The fixed foot of a six-axis robot arm, 1,000 a year, takes 26,400 N m of tilt and 17,500 N m of twist into the floor of a dusty, wet hall, and 39,400 N m of twist when its end stop is struck. In mm from the floor and the vertical turning axis, with the cable side at 0°: eight M24 floor threads lie in pairs 142 apart, 515 out at 45°, 135°, 225° and 315°, and 20 mm pins 515 out at 84° and 186°; the reducer's output, 365 across with sixteen M16 on 320, sits 231 up; a 560x148 cable box with M8 at ±240 and ±55 meets it 552 out, 125 up. A loose stop ring of 396 bore lies 214 up and strikes two 80x120 buffers of solid polyurethane with 110 kN, their middles 358 out at 138° and 222°, while two 34.5 mm conduits roll side by side 444.5 out, bent to 120 radius, under a guard 358 up. The turning column's zeroing pin points down at a notched stud, 515 out at 77° and seated 346 up, and the reducer's oil leaves by a hose to an M12x1.5 drain in the foot's side.

Tilt decides the structure: across a diagonal, one anchor pair is lifted with 26,400 / 1.03 m = 26 kN. A blow on the stop twists the foot with 110 kN × 0.358 m = 39,400 N m, which pushes each pair sideways with 39,400 / (4 × 0.515 m) = 19 kN. I cast the foot in ductile iron, in sand, because drum, pedestal, ribs and cable channel then come as one piece.

The conduit loop is 2 × 120 + 34.5 = 275 mm high, so the channel's floor is sunk to 76 mm. That cuts into the ribs' height, and 36 mm wide beams therefore run under the channel to the four anchor pockets. Eight 10 mm ribs meet a hub below the pedestal, whose flange ties them at the bottom.

The reducer's screws come from below through 30 mm of iron; at 80 kN each they pass 30,700 N m by friction. The pedestal's rim is machined to 395.4 mm, so the stop ring turns with 0.6 mm of play. Each buffer lug stands on a gusseted web, 14 mm thick, that reaches from rib to rib.

The channel's inner wall dips beside the buffers. Pressed 65 mm shorter, a buffer swells to about 80 × √(120 / 55) = 118 mm, or 59 mm from its middle, and the wall is only 404 - 358 = 46 mm away; being 5 mm thick, it could break into the channel if it kept its full height of 255 mm there. Over the 100 mm in front of each buffer lug it therefore ends 170 mm above the floor, about 15 mm below the swollen buffer, with its edges bevelled toward the conduits. The buffer then reaches about 10 mm into the channel, but no conduit is there at its height: the loop's bend has by then rolled past the lug, or is far off.

The part in build123d (millimetres):

```python
"""Base frame."""

import math
from collections import namedtuple
from types import SimpleNamespace as Sizes
from build123d import *

Screws = namedtuple("Screws", "m length count pcd")
Cut = namedtuple("Cut", "kind note places size depth inner pitch", defaults=[0, 0])
TRAVEL = {"A1": (-185, 185), "A2": (-146, 0), "A3": (-119, 155), "A4": (-350, 350), "A5": (-125, 125), "A6": (-350, 350)}
STOCK = 3  # on the machined faces of castings
LEAD_IN = 0.5
PITCH = {3: 0.5, 4: 0.7, 5: 0.8, 6: 1, 8: 1.25, 10: 1.5, 12: 1.75, 16: 2, 24: 3}
CLEARANCE = {3: 3.4, 4: 4.5, 5: 5.5, 6: 6.6, 8: 9, 10: 11, 12: 13.5, 16: 17.5, 24: 26}
CAP_HEAD = {3: (5.5, 2.5), 4: (7, 3), 5: (8.5, 4), 6: (10, 5), 8: (13, 6), 10: (16, 8), 12: (18, 10), 16: (24, 14)}  # head, hexagon key
WASHERS = {8: (8.4, 16, 0, 1.6), 10: (10.5, 20, 0, 2), 16: (17, 30, 0, 3)}  # ISO 7089, 300 HV, captive on the screws that bear on aluminium
BASE_BUFFER = Sizes(d=80, height=120, m=16, stud=20)  # takes A1's 3.9 kJ in 65 mm, with 110 kN at the end
PORT = Sizes(m=12, pitch=1.5, pad=28, depth=12, engaged=9)  # oil plugs and zeroing cartridges
GAUGE = Sizes(head=10, rise=4, shank=5, sunk=8, notch=1.5, gap=2, pin=4, way=6, short=32, long=47, lug=25, stud_seat=16, seat=24)  # notched stud on one link, cartridge with its pin on the other, both on spot faces
NIPPLE = Sizes(barb=9, length=26, hose=14)  # of the A1 drain
SIZE_BASE = Sizes(flange=485, body=420, output=365, spigot=60, thick=35, front=100, face=110, web=40, hub=50, sun=36, case=Screws(12, 55, 24, 455), carrier=Screws(16, 55, 16, 320), grip=30, washer=0, pilot=0)
REGISTER = 5
A1_FACE = 341
BASE = Sizes(foot=545, step=137, drum=490, lip=486, height=352, wall=9, skin=7, pedestal=204, ribs=8, beam=(350, 36), hub_flange=(186, 244), clear=8)
GUIDE = Sizes(inside=404, wall=5, top=255, floor=76, flat=400, dip=(170, 100))  # the harness loop's channel, and the wall between it and the A1 stop; dip: the wall's height beside a buffer, and for what length
LOOP = Sizes(conduit=34.5, apart=35, out=444.5, bend=120, runs=232, clamps=26)
TWIN_CLAMP = Sizes(outside=42, width=20, foot=(14, 50, 3), screws=[(0, -18), (0, 18)])
ANCHOR = Sizes(pockets=(45, 135, 225, 315), width=222, floor=50, out=515, apart=142, m=24, pins=(186, 84), pin_width=90, pin=20)
BOX = Sizes(face=552, middle=125, width=560, height=148, depth=145, wall=6, floor=10, plate=6)
ENTRY = Sizes(at=(-116, 40), size=(176, 28), pitch=18)  # the strip that seals the cables where they leave the box
BOX_SCREWS = [(x, y) for x in (-240, 240) for y in (-55, 55)]
DOG = Sizes(bore=396, outside=486, width=94, thick=25, z=214, play=0.6, buffers=358, splay=19, pin=70, pin_out=280, gusset=190)  # trailing ring of the A1 stop
OVERRUN = 1  # degrees from the end of travel to a buffer
DOG_SWING = round(TRAVEL["A1"][1] + OVERRUN - 180 + math.degrees(math.asin((DOG.pin + DOG.width) / 2 / DOG.pin_out)), 1)
LID_SCREWS = Screws(6, 12, 3, 60)


def frame(origin, z, x=None):
    return Plane(origin, x_dir=x, z_dir=z).location


def up(z, x=0, y=0):
    return Pos(x, y, z)


def down(z, x=0, y=0):
    return Pos(x, y, z) * Rot(180, 0, 0)


def spin(angle):
    return Rot(0, 0, angle)


def polar(radius, angle):
    return radius * math.cos(math.radians(angle)), radius * math.sin(math.radians(angle))


def ring(at, screws):
    """Places on a pitch circle, set evenly to both sides of x."""
    return [at * Pos(*polar(screws.pcd / 2, (k + 0.5) * 360 / screws.count)) for k in range(screws.count)]


def spots(at, points):
    return [at * Pos(*point) for point in points]


def point(at, *xyz):
    return (at * Pos(*xyz)).position


def way(at, *xyz):
    return point(at, *(xyz or (0, 0, 1))) - at.position


X = Vector(1, 0, 0)
Y = Vector(0, 1, 0)
HERE = Location()
A1_SEAT = down(A1_FACE)
PEDESTAL_TOP = A1_FACE - SIZE_BASE.face
CUT = Mode.SUBTRACT
STANDING = (Align.CENTER, Align.CENTER, Align.MIN)


def disc(d, z0, z1, at=HERE, mode=Mode.ADD):
    """A round boss or hole from z0 to z1, at one place or at several."""
    with Locations(*[place * up(min(z0, z1)) for place in (at if isinstance(at, list) else [at])]):
        Cylinder(d / 2, abs(z1 - z0), align=STANDING, mode=mode)


def outline(points, radius=0, at=HERE):
    with BuildSketch(Plane(at)) as sketch:
        area = sum(a[0] * b[1] - a[1] * b[0] for a, b in zip(points, [*points[1:], points[0]]))
        Polygon(*(points if area > 0 else points[::-1]), align=None)
        if radius:
            fillet(sketch.vertices(), radius)
    return sketch.sketch


def prism(points, z0, z1, at=HERE, radius=0, mode=Mode.ADD):
    extrude(outline(points, radius, at * up(z0)), z1 - z0, dir=way(at), mode=mode)


def oblong(x0, x1, y0, y1):
    return [(x0, y0), (x1, y0), (x1, y1), (x0, y1)]


def centred(width, height):
    return oblong(-width / 2, width / 2, -height / 2, height / 2)


def spun(points, at=HERE, radius=0, mode=Mode.ADD):
    """Revolves a section of (radius, z) points, with its corners off the axis rounded."""
    with BuildSketch(Plane(at * Plane.XZ.location)) as section:
        add(outline(points))
        if radius:
            fillet([v for v in section.vertices() if v.X > 0], radius)
    revolve(section.sketch, Axis(at.position, way(at)), mode=mode)


def faced(note, places, d, inner=0, height=STOCK):
    return Cut("face", note, places, d, height, inner)


def bored(note, places, d, depth, inner=0):
    """A seat whose floor is machined down to the diameter inner."""
    return Cut("bore", note, places, d, depth, inner)


def drilled(note, places, d, depth, pointed=False):
    return Cut("drill", note, places, d, depth, 0.3 * d * pointed)


def sunk(note, places, d, depth):
    return Cut("counterbore", note, places, d, depth)


def tapped(note, places, m, depth, pitch=None):
    return Cut("tap", note, places, m, depth, pitch=pitch or PITCH[m])


def ports(note, places, depth=PORT.depth):
    return tapped(note, places, PORT.m, depth, PORT.pitch)


def spot_faced(note, places, d):
    return sunk(note, [place * up(STOCK) for place in places], d, STOCK)


def notch_holes(notch):
    return [spot_faced("gauge notch's seat", [notch], GAUGE.stud_seat), Cut("ream", "gauge notch H7", [notch], GAUGE.shank, GAUGE.sunk + 1)]


def gauge_stock(notches=(), seats=()):
    """What is cast on, to be spot-faced."""
    for places, d in ((notches, GAUGE.stud_seat), (seats, GAUGE.seat)):
        for place in places:
            disc(d - 3, -2, STOCK - 1, place)


def lead_in(note, places, d):
    return Cut("chamfer", note, places, d, 8 * LEAD_IN)


def earth_point(place):
    return tapped("earth screw", [place], LID_SCREWS.m, LID_SCREWS.length + 1)


def clamp_holes(places, depth):
    """For the screws that hold a casting on the machine's plate."""
    return drilled("clamp holes", places, CLEARANCE[6], depth)


def pilot_hole(tap):
    return drilled(tap.note, tap.places, round(tap.size - tap.pitch, 1), tap.depth + 2 * tap.pitch, pointed=True)


def is_cored(cut):
    return cut.kind == "bore" and cut.size >= 40


def cored(cuts):
    """The large bores as they are cast, with their stock."""
    cores = []
    for cut in filter(is_cored, cuts):
        with BuildPart() as core:
            disc(round(cut.size, 1) - 2 * STOCK, (cut.inner < cut.size) * STOCK - cut.depth, STOCK + 1)
        cores += [place * core.part for place in cut.places]
    add(cores, mode=CUT)


def cutter(cut):
    """What one feature takes away."""
    with BuildPart() as tool:
        if cut.kind == "face":
            spun(oblong(cut.inner / 2, cut.size / 2, 0, cut.depth + 0.5))
        elif cut.kind == "flat":
            prism(centred(*cut.size), 0, cut.depth + 0.5, radius=10)
        elif cut.kind == "bore":
            r = cut.size / 2
            spun([(0, -cut.depth), (r, -cut.depth), (r, -LEAD_IN), (r + LEAD_IN, 0), (r + LEAD_IN, 0.3), (0, 0.3)])
        elif cut.kind == "back":
            disc(cut.size, -cut.depth - STOCK - 0.5, -cut.depth)
        elif cut.kind == "groove":
            disc(cut.size, -cut.depth, cut.pitch - cut.depth)
        elif cut.kind == "chamfer":
            spun([(cut.size / 2 - LEAD_IN, -2 * LEAD_IN), (cut.size / 2 + LEAD_IN + 0.3, 0.3), (cut.size / 2 - LEAD_IN, 0.3)])
        elif cut.kind == "keyway":
            with BuildSketch():
                SlotOverall(*cut.size)
            extrude(amount=cut.depth, both=True)
        elif cut.kind == "ream":
            add(cutter(drilled(cut.note, cut.places, cut.size, cut.depth, pointed=True)))
        elif cut.kind == "tap":
            disc(cut.size, -cut.depth, 0.3)
            add(cutter(pilot_hole(cut)))
        else:
            spun([(0, -cut.depth - cut.inner), (cut.size / 2, -cut.depth), (cut.size / 2, 0.3), (0, 0.3)])
    return tool.part


def machined(cuts):
    tools = [(cutter(cut), cut.places) for cut in cuts]
    if tools:
        add([place * tool for tool, places in tools for place in places], mode=CUT)


def carrier_seat(at, size):
    """Register, screw ring and head face for a reducer's carrier; at is the reducer's own frame."""
    heads, screws = at * up(size.face + size.grip), size.carrier
    return [faced("register rim", [at * down(size.face - REGISTER)], size.output + 24, size.output - 4 * STOCK),
            bored("carrier register H7", [at * down(size.face - REGISTER)], size.output, REGISTER, screws.pcd - 60),
            sunk("screw heads", ring(heads * up(STOCK), screws), (WASHERS[screws.m][1] if size.washer else CAP_HEAD[screws.m][0]) + 2, STOCK),
            drilled("carrier screws", ring(heads, screws), CLEARANCE[screws.m], size.grip + 1)]


BOX_AT = frame((BOX.face, 0, BOX.middle), X, Y)
DOG_AT = spin(180) * up(DOG.z)
DOG_BUFFERS = [DOG_AT * spin(side * (DOG_SWING + DOG.splay)) * frame((DOG.buffers, side * BASE_BUFFER.height / 2, DOG.thick / 2), -Y * side, X) for side in (-1, 1)]
BASE_EARTH = spin(10) * frame((BASE.drum + 13, 0, BOX.middle + ENTRY.at[1]), X)
BASE_CLAMP = spin(LOOP.clamps) * up(GUIDE.floor, LOOP.out - 3.5)
BASE_NOTCH = spin(77) * up(BASE.height - 6, 515)
DRAIN_AT, DRAIN_BOSS = spin(67.5) * frame((BASE.foot + 1, 0, 50), X), 26  # the A1 oil runs out here, through a hose from the reducer's lowest point
ANCHOR_HOLES = [spin(a) * down(0, ANCHOR.out, side * ANCHOR.apart / 2) for a in ANCHOR.pockets for side in (-1, 1)]
PIN_HOLES = [spin(a) * down(0, ANCHOR.out) for a in ANCHOR.pins]
BASE_CLAMPING = clamp_holes(ring(spin(-10) * up(GUIDE.floor), Screws(6, 0, BASE.ribs, 2 * LOOP.out)), BASE.skin + 1)  # afterwards they drain the base
BASE_CUTS = [
    faced("foot", [down(0)], 2 * BASE.foot + 4, 2 * BASE.drum - 30),
    *carrier_seat(A1_SEAT, SIZE_BASE),
    faced("stop dog seat", [DOG_AT], DOG.bore + 44, DOG.bore - DOG.play, PEDESTAL_TOP + REGISTER - DOG.z),
    drilled("anchor holes", ANCHOR_HOLES, CLEARANCE[ANCHOR.m], ANCHOR.floor + 1),
    lead_in("anchor holes", ANCHOR_HOLES, CLEARANCE[ANCHOR.m]),
    bored("locating pin holes H7", PIN_HOLES, ANCHOR.pin, ANCHOR.floor + 0.5),
    tapped("buffers", DOG_BUFFERS, BASE_BUFFER.m, BASE_BUFFER.stud + 3),
    earth_point(BASE_EARTH),
    tapped("loop clamp", spots(BASE_CLAMP, TWIN_CLAMP.screws), *LID_SCREWS[:2]),
    drilled("neck drains", [down(BOX.middle - BOX.height / 2, BOX.face - 22, y) for y in (-205, 205)], 9, BASE.wall + 1),
    tapped("connector box", spots(BOX_AT, BOX_SCREWS), 8, 18),
    ports("oil drain", [DRAIN_AT], DRAIN_BOSS + 3),
    *notch_holes(BASE_NOTCH)]


def base_casting():
    b, top, under = BASE, PEDESTAL_TOP + REGISTER + STOCK, PEDESTAL_TOP - SIZE_BASE.grip - STOCK
    deck, hub, sunken = b.step - b.wall, b.pedestal + 6, GUIDE.floor - b.skin
    with BuildPart() as neck:
        prism(centred(BOX.width, BOX.height), -170, 0, BOX_AT, 10)
        prism(centred(BOX.width - 2 * b.wall, BOX.height - 2 * b.wall), -170, 0, BOX_AT, 6, CUT)
        disc(28, -40, 0, spots(BOX_AT, BOX_SCREWS))
        spun([(0, 0), (b.foot - 6, 0), (b.foot - 6, b.step - 4), (b.drum - 5, b.step - 4), (b.drum - 5, b.height), (0, b.height)], mode=CUT)
    pockets = [(a, ANCHOR.width) for a in ANCHOR.pockets] + [(a, ANCHOR.pin_width) for a in ANCHOR.pins]
    with BuildPart() as feet:
        for angle, width in pockets:
            prism(oblong(b.drum - b.wall, b.foot, -width / 2 - b.wall, width / 2 + b.wall), -STOCK, b.step - 2, spin(angle))
        disc(2 * b.foot - 12, -STOCK, b.step, mode=Mode.INTERSECT)
    with BuildPart() as base:
        spun([(b.foot, -STOCK - 6), (b.foot - 2, b.step), (b.drum, b.step), (b.lip, b.height), (b.lip - b.skin + 1, b.height), (b.drum - b.skin, b.step),
              (hub + b.wall, b.step), (b.pedestal, top - STOCK), (0, top - STOCK), (0, under + STOCK), (b.pedestal - 10, under + STOCK), (hub - 2, deck),
              (b.foot - b.skin - 3, deck), (b.foot - b.skin - 1, -STOCK - 6)], radius=2.8)
        split(bisect_by=Plane.XY.offset(-STOCK))
        disc(SIZE_BASE.output + 20, under + 10, top)
        disc(SIZE_BASE.carrier.pcd + 38, under, under + 10)
        disc(SIZE_BASE.carrier.pcd - 40, under, top, mode=CUT)
        spun(oblong(hub, hub + b.wall, b.clear + 2, deck + 2))  # the pedestal goes on down as a flanged hub that ties the ribs
        spun(oblong(*b.hub_flange, b.clear, b.clear + b.wall), radius=3)
        disc(2 * NIPPLE.hose, hub - b.foot - 5, hub - b.foot + b.wall + 5, DRAIN_AT, CUT)
        for k in range(b.ribs):
            prism(oblong(hub + 4, b.foot - 6, b.clear + 4, deck + 2), -5, 5, spin(k * 360 / b.ribs) * Plane.XZ.location)
        for angle in ANCHOR.pockets:  # beams carry the anchors' load under the channel
            start, half = b.beam[0], b.beam[1] / 2
            prism([(start - 70, -4), (start, -half), (b.drum - 5, -half), (b.drum - 5, half), (start, half), (start - 70, 4)], b.clear + 4, GUIDE.floor - 1, spin(angle))
        spun(oblong(GUIDE.inside - 2, b.drum, sunken, deck + 4), radius=3)
        spun(oblong(GUIDE.inside, GUIDE.inside + GUIDE.wall + 1, deck + 2, GUIDE.top))
        prism(oblong(GUIDE.flat - b.skin, GUIDE.flat + 1, -98, 98), sunken, GUIDE.top, spin(LOOP.clamps))
        prism(centred(PORT.pad - 8, TWIN_CLAMP.foot[1] + 6), -20, -1, BASE_CLAMP, 8)
        add(feet.part)
        with BuildPart(mode=CUT):  # the channel, widened for the loop's clamp
            inner, outer = GUIDE.inside + GUIDE.wall, b.drum - b.skin
            spun([(inner, GUIDE.floor), (outer, GUIDE.floor), (outer, b.step), (inner + 5, GUIDE.top + 5), (inner - 3, GUIDE.top + 1), (inner, GUIDE.top - 8)])
            prism(oblong(GUIDE.flat, inner + 5, -90, 90), GUIDE.floor, GUIDE.top, spin(LOOP.clamps))
        prism(oblong(GUIDE.inside - 5, GUIDE.inside + 10, -10, 10), b.step, b.step + 20, spin(180), mode=CUT)  # drains the inner trough
        low, length = GUIDE.dip
        for seat in DOG_BUFFERS:  # the wall dips where a struck buffer swells, with bevels toward the conduits
            with BuildPart(mode=CUT):
                spun([(GUIDE.inside - 6, low), (inner - 2.5, low), (inner + 2.5, low - 5), (inner + 2.5, GUIDE.top + 5), (GUIDE.inside - 6, GUIDE.top + 5)])
                prism([(20, 0), (44, 0), (54, -10), (54, length + 7.5), (46.5, length), (20, length)], -200, 200, seat * Plane.XZ.location, mode=Mode.INTERSECT)
        for angle, width in pockets:
            prism(oblong(b.drum + 1, b.foot + 20, -width / 2, width / 2), ANCHOR.floor, b.step + 10, spin(angle), 4, CUT)
        add(neck.part)
        prism(oblong(-200, 40, b.step - BOX.middle + 4, BOX.height / 2 - b.wall - 1), -130, -20, BOX_AT, 8, CUT)  # harness window
        for side, seat in zip((-1, 1), DOG_BUFFERS):  # buffer lugs, each standing on the deck across a gusseted web from rib to rib
            web = [(-143, 85), (-143, deck + 3), (-84, DOG.gusset), (-84, GUIDE.top), (-50, GUIDE.top), (143, deck + 3), (143, 85)]
            prism([(side * y, z) for y, z in web], DOG.buffers - 16, DOG.buffers - 2, spin(180 + side * 67.5) * Plane.YZ.location)
            half, upward = BASE_BUFFER.d / 2 + 1, round(way(seat, 0, 1, 0).Z)
            prism(oblong(-half, half, upward * (deck + 0.5 - seat.position.Z), upward * half), -26, 0, seat, 8)
        disc(PORT.pad, -17, 0, BASE_EARTH)
        disc(PORT.pad, -DRAIN_BOSS, 0, DRAIN_AT)
        prism(oblong(-35, 12, -12, 12), -20, 0, BASE_NOTCH, 3)
        gauge_stock([BASE_NOTCH])
        cored(BASE_CUTS)
    return base.part


blank = base_casting()
cuts = [BASE_CLAMPING, *BASE_CUTS]

with BuildPart() as piece:
    add(blank)
    machined(cuts)

result = piece.part
```
